To keep a camera or lamp pod cool and its window shaded, a cover is wanted round a 110 mm tube, resting only on a 10 mm wide rib that stands 61 mm from the tube's axis on the side away from the robot's head. Measured along the tube from its front end, the rib has M3 threads at 46 and 139 mm, the window lies 12 mm ahead and the rear cover ends at 205 mm; a wiper swings up to 56 mm from the axis just ahead of the window. On the head's side a flat disc stands 47 mm from the axis, hands may touch the cover, and 300 a year are needed for outdoor use.

A single curved sheet is enough: 5052 aluminium, 1.5 mm thick, cut flat and rolled to an inner radius of 61 mm. It lies on the rib and leaves 6 mm of air round the tube, so the sun heats the shield and not the pod. The same radius clears the wiper by 5 mm.

It reaches 128 degrees to each side of the rib. Its edges then end about 8 mm short of the disc on the head's side. The opening is narrower than the tube, so the shield slides on lengthwise.

The length is 228 mm. In front it stands 13 mm beyond the window as a hood, and at the back it stops 2 mm before the end of the rear cover. Two 3.4 mm holes meet the rib's threads.

The cut edges are broken by 0.3 mm for the hands that touch them, and white powder coat reflects the sun. That alone would leave the sheet's four corners as square points, which can scratch a hand. So they are rounded to a radius of 5 mm in the flat cut, and the broken edge runs round them.

CAD program (CadQuery, mm):

```python
"""Sun shield. y runs backward along the tube's axis, from a point 85 mm behind the tube's front end; x points toward the rib."""

import math
import cadquery as cq

FAR = 900  # beyond every piece
CLEAR = {3: 3.4, 4: 4.5, 5: 5.5, 6: 6.6, 8: 9, 10: 11}
EDGE_BREAK = 0.3  # on the cut edges of sheet that a hand meets
SHIELD_R = 61
SHIELD_T = 1.5
SHIELD_WRAP = 128
SHIELD_CORNER = 5  # no square point is left for a hand to meet
SHIELD_Y = (-110, 118)
SHIELD_SCREWS_Y = (-39, 54)

outer_r = SHIELD_R + SHIELD_T
c = math.cos(math.radians(SHIELD_WRAP))
s = math.sin(math.radians(SHIELD_WRAP))

shield = (
    cq.Workplane("XZ", origin=(0, SHIELD_Y[1], 0))
    .moveTo(outer_r * c, outer_r * s)
    .threePointArc((outer_r, 0), (outer_r * c, -outer_r * s))
    .lineTo(SHIELD_R * c, -SHIELD_R * s)
    .threePointArc((SHIELD_R, 0), (SHIELD_R * c, SHIELD_R * s))
    .close()
    .extrude(SHIELD_Y[1] - SHIELD_Y[0])
)

# the four corners of the flat cut
shield = shield.edges().filter(lambda e: e.Length() < 2 * SHIELD_T).fillet(SHIELD_CORNER)

# along both sides of what the laser cuts out of the sheet
shield = shield.edges().filter(lambda e: e.Length() > 2 * SHIELD_T).chamfer(EDGE_BREAK)

screws = (
    cq.Workplane("YZ")
    .pushPoints([(y, 0) for y in SHIELD_SCREWS_Y])
    .circle(CLEAR[3] / 2)
    .extrude(FAR)
)

result = shield.cut(screws)
```
